On the front of a white robot tower, a dark panel has to frame two cameras and bridge the joint between the cover's halves from 460 to 880 mm above the floor. The cover's face lies 249 mm ahead of the robot's centre at 440 mm height, 229 mm at 640, 219 mm at 840 and 229 mm at 940, and falls back by 1.5° to each side of the joint. The cameras, centred on the joint, measure 99 x 20 mm at 699 mm and 60 mm across at 812 mm; the cover's rough openings for them, 104 x 26 mm and 64 mm, must be hidden. Another cover begins at 915 mm. Indoors, 150 a year.

The face behind moves 30 mm in depth over the panel's length, first one way and then back. A flat sheet bent cold onto it would keep pulling at its glue. I drape hot polycarbonate over a form of the tower's front instead, then rout the outline and openings.

The sheet is 1.8 mm thick and is shaped to leave 0.1 mm for glue. The outline is 448 x 130 mm with round ends. It runs from 444 to 892 mm, so it covers the joint's whole stretch and stops short of the cover above.

The openings are 101 x 22 mm and 61 mm. That leaves 1 mm round the flat camera and 0.5 mm round the other, and hides the cover's larger cut-outs. Beside the wide opening, 13 mm of panel lies on the cover for glue.

The model, in CadQuery:

```python
"""Front insert."""

import math
import cadquery as cq

BOND = 0.1
SKIN_ROWS = [(240, -254), (340, -253), (440, -249), (540, -241), (640, -229), (740, -220), (840, -219), (940, -229), (1040, -235), (1140, -237), (1240, -237)]
SKIN_FLAT = -194
SKIN_CROWN = 1.5  # draft on front and rear
INSERT_Z, INSERT_W, INSERT_H, INSERT_T = 668, 130, 448, 1.8
EYE_Z, EYE_D, DEPTH_Z, DEPTH_CAMERA = 812, 60, 699, (99, 20, 23)


def tan(degrees):
    return math.tan(math.radians(degrees))


def skin_section(z, front):
    """The left half's outline at one height, from the bond to the outside."""
    nose = lambda at, wall: (at, front + wall + at * tan(SKIN_CROWN), z)
    inside, outside = -BOND, -BOND - INSERT_T
    return cq.Wire.makePolygon(
        [nose(0, outside), nose(INSERT_W, outside), nose(INSERT_W, inside), nose(0, inside)],
        close=True,
    )


INSERT_WINDOW, INSERT_EYE = ((DEPTH_CAMERA[0] + 2, DEPTH_CAMERA[1] + 2), 4), EYE_D + 1

window = (
    cq.Workplane("XZ", origin=(0, SKIN_FLAT, DEPTH_Z))
    .rect(*INSERT_WINDOW[0])
    .extrude(80)
    .edges("|Y")
    .fillet(INSERT_WINDOW[1])
)

outline = (
    cq.Workplane("XZ", origin=(0, SKIN_FLAT, INSERT_Z))
    .slot2D(INSERT_H, INSERT_W, 90)
    .moveTo(0, EYE_Z - INSERT_Z)
    .circle(INSERT_EYE / 2)
    .extrude(80)
    .cut(window)
)

skin = cq.Solid.makeLoft([skin_section(z, front) for z, front in SKIN_ROWS])

result = cq.Workplane(obj=skin).intersect(outline).mirror("YZ", union=True)
```
